The barrel of a fire monitor holds the nozzle's inner parts and guides a sliding sleeve that changes jet to fog. 40 a year.

Distances in mm along the jet from the elevation axis:
- Supply pipe: male thread M116 x 2, ending at 228; 105.9 nose to 243, with its O-ring at 239.
- A spider, 105.9 x 25, is clamped ahead of the nose with a 1.2 shim. It carries 15 kN of forward water thrust.
- A baffle, 116 across, has its edge at 394.3. Water must leave through an 8.7 gap at 45°.
- The sleeve's 140 bore covers 298.5 to 436 when forward, and moves back 50. On the actuator's side its tail is cut away, 61 from the jet's axis, so that there the bore starts only at 340 when forward. It needs guiding and one O-ring, 135 x 3.
- The actuator's rod runs 83 from the jet's axis, 20 above its foot; its four M5 screws stand at 249 and 275, 25 to each side.

16 bar. The thread must be lockable.

All the working surfaces are round about the jet, so it is turned from hollow 6061 bar; hard anodising protects it from the water. The sleeve's seal and bands sit in its grooves and rub on the sleeve's bore, so it is that bore that needs a surface that wears well.

The rear has the M116 thread, then a 106 bore that ends in a shoulder at 269.2. The spider bears there: 15 kN on a ring 2.4 mm wide, inside the spider's chamfer, is 19 MPa. Ahead the bore is 100, and a 45° mouth opens from 374 to 132 across at 390, which leaves the 8.7 gap to the baffle.

In every position the sleeve's bore covers 298.5 to 386, but all round only from 340. I put two guide bands at the ends of that stretch, spanning 86 mm, and the O-ring between them at 366, where the bore is always whole. With the sleeve forward, the rear band is bare over 59° beside the actuator, and guides on the rest.

The actuator's foot needs a flat 63 from the axis. It leaves 10 mm over the 106 bore, where 16 bar gives under 9 MPa, and 4.7 over the thread's relief, which lies behind the O-ring and stays dry. A tapped M8 hole at 217 takes a locking screw.

The model, in CadQuery:

```python
"""Barrel."""

import cadquery as cq

PITCH = {3: 0.5, 4: 0.7, 5: 0.8, 6: 1, 8: 1.25, 10: 1.5, 12: 1.75, 16: 2, 20: 2.5}
SHIM = 1.21
SLEEVE_STROKE = 50
ACTUATOR_L = 60
ROD_OUT = 6
SEAL_DEPTH = 2.5
BARREL_X, BARREL_D, BARREL_END, BARREL_THREAD, THREAD_L, BARREL_FLAT = 206, 140, 390, 116, 22, 63
MOUTH_D = 132
COLLAR_X = 340
BAND_X = (299, 380)
GUIDE_BAND = (1.5, 5.6)


def turned(points):
    """Revolves (radius, height) points about the plane's normal."""
    return cq.Workplane("XZ").polyline(points).close().revolve(360, (0, 0), (0, 1))


def groove(r, floor, z, width=4):
    """The corners of a groove in a profile that rises."""
    return [(r, z - width / 2), (floor, z - width / 2), (floor, z + width / 2), (r, z + width / 2)]


def tapped(d, depth):
    """A blind thread, drilled three pitches deeper."""
    core, end = (d - PITCH[d]) / 2, -depth - 3 * PITCH[d]
    return turned([(0, 0), (d / 2, 0), (d / 2, -depth), (core, -depth), (core, end), (0, end - 0.6 * core)])


THREAD_END = BARREL_X + THREAD_L
NOSE_D = 106
NOSE_L = 15
SPIDER_T = 25
NOSE_END = THREAD_END + NOSE_L
SPIDER_X = NOSE_END + SHIM
STEM_X = SPIDER_X + SPIDER_T
SLEEVE_SEAL = 366
NOZZLE_BORE = 100
LOCK_X = BARREL_X + 11
MOUTH_X = BARREL_END - (MOUTH_D - NOZZLE_BORE) / 2
FLAT_L = ACTUATOR_L + SLEEVE_STROKE + ROD_OUT
ACTUATOR_X = COLLAR_X - FLAT_L - SLEEVE_STROKE
ACTUATOR_SEAT = cq.Plane(origin=(BARREL_FLAT, 0, ACTUATOR_X), xDir=(0, 0, 1), normal=(1, 0, 0))

r, thread, bore = BARREL_D / 2 - 0.2, BARREL_THREAD / 2, NOZZLE_BORE / 2
rear, front = (
    groove(r, BARREL_D / 2 - GUIDE_BAND[0], x + GUIDE_BAND[1] / 2, GUIDE_BAND[1]) for x in BAND_X
)
body = turned([
    (thread, BARREL_X),
    (r - 2, BARREL_X),
    (r, BARREL_X + 2),
    *rear,
    *groove(r, BARREL_D / 2 - SEAL_DEPTH, SLEEVE_SEAL),
    *front,
    (r, BARREL_END - 2),
    (r - 1, BARREL_END),
    (MOUTH_D / 2, BARREL_END),
    (bore, MOUTH_X),
    (bore, STEM_X),
    (NOSE_D / 2, STEM_X),
    (NOSE_D / 2, THREAD_END + 7.5),
    (NOSE_D / 2 + 0.7, THREAD_END + 6),
    (thread + 0.3, THREAD_END + 6),
    (thread + 0.3, THREAD_END + 1),
    (thread, THREAD_END + 1),
])

flat = cq.Workplane(ACTUATOR_SEAT).center(FLAT_L / 2, 0).rect(FLAT_L, 100).extrude(20)

thread_tool = tapped(5, 8).val()
sleeve_feet = (
    cq.Workplane(ACTUATOR_SEAT)
    .center(ACTUATOR_L + SLEEVE_STROKE - 22, 0)
    .rarray(26, 50, 2, 2)
    .eachpoint(lambda loc: thread_tool.moved(loc), True)
)

lock = cq.Workplane("ZX").center(LOCK_X, 0).circle(8 / 2).extrude(BARREL_D)

result = body.cut(flat).cut(sleeve_feet).cut(lock)
```
